A robot arm's two turning joints need a cushion at each end of travel, where a round steel stud head, 18 mm across, would otherwise strike aluminium. The pad sits in a dovetail pocket: 22 mm wide at the mouth, 26 mm at the root, 10 mm deep, with 3 mm root radii, 13 mm high and open at one end. At one joint the pocket is cast, and its walls lean out by 1.5° toward the open end, where they stand 0.3 mm further out. The stud meets the mouth within 2 mm of its middle, moving at up to 48° to the pad's normal, over at least 7 mm of the height. At the worse joint the drive pushes with 412 N m at a lever of 85 mm, so 4.8 kN. At the other it pushes with 216 N m at 118 mm, so 1.8 kN, and there the pad may give by 2.6 mm at most before the folded arm strikes a lid. Hits come at teaching speed only, indoors, with some grease about. We need 8,000 a year.

The pocket already holds the pad against being pulled out, so the pad can be one constant section. I extrude it in TPU and saw it into 13 mm lengths; with 2 mm for each cut, a year's supply is only 120 m of profile.

The section follows the pocket's flanks and stands 1.5 mm proud of the mouth, so the stud meets plastic before metal. That makes it 11.5 mm thick and 21.4 mm wide at its face. The two root corners are chamfered 3 mm to keep their points out of the pocket's radii. Glue stops it sliding out of the open end, and fills the 0.3 mm that the cast pocket leaves round it there.

TPU takes repeated dents and tolerates grease. The stud is narrower than the mouth, so it can sink about 5 mm into the pad before it touches the pocket's edge. How deep it sinks under 4.8 kN has to be tested. So has the other joint, where the lid allows only 2.6 mm under 1.8 kN; if the pad sinks deeper than either limit, it needs a harder TPU.

CAD program (FreeCAD, mm):

```python
"""Stop pad."""

import FreeCAD as App
import Part
from FreeCAD import Vector

STOP_MOUTH = 22
STOP_H = 13
STOP_ROOT = 26
STOP_DEPTH = 10
STOP_PROUD = 1.5
STOP_CORNER = 3


def dovetail(out):
    """A stop pad's outline with sharp corners, run on so far past its pocket's mouth."""
    mouth = STOP_MOUTH / 2 - out * (STOP_ROOT - STOP_MOUTH) / 2 / STOP_DEPTH
    return [
        Vector(mouth, out, 0),
        Vector(-mouth, out, 0),
        Vector(-STOP_ROOT / 2, -STOP_DEPTH, 0),
        Vector(STOP_ROOT / 2, -STOP_DEPTH, 0),
    ]


def corner_point(corner, toward):
    """The end of a corner's chamfer on the side that runs toward the given point."""
    return corner + (toward - corner).normalize() * STOP_CORNER


def stop_pad_section():
    a, b, c, d = dovetail(STOP_PROUD)
    points = [
        a,
        b,
        corner_point(c, b),
        corner_point(c, d),
        corner_point(d, c),
        corner_point(d, a),
        a,
    ]
    return Part.Face(Part.makePolygon(points))


pad = stop_pad_section().extrude(Vector(0, 0, STOP_H))

result = pad
Part.show(result)
```
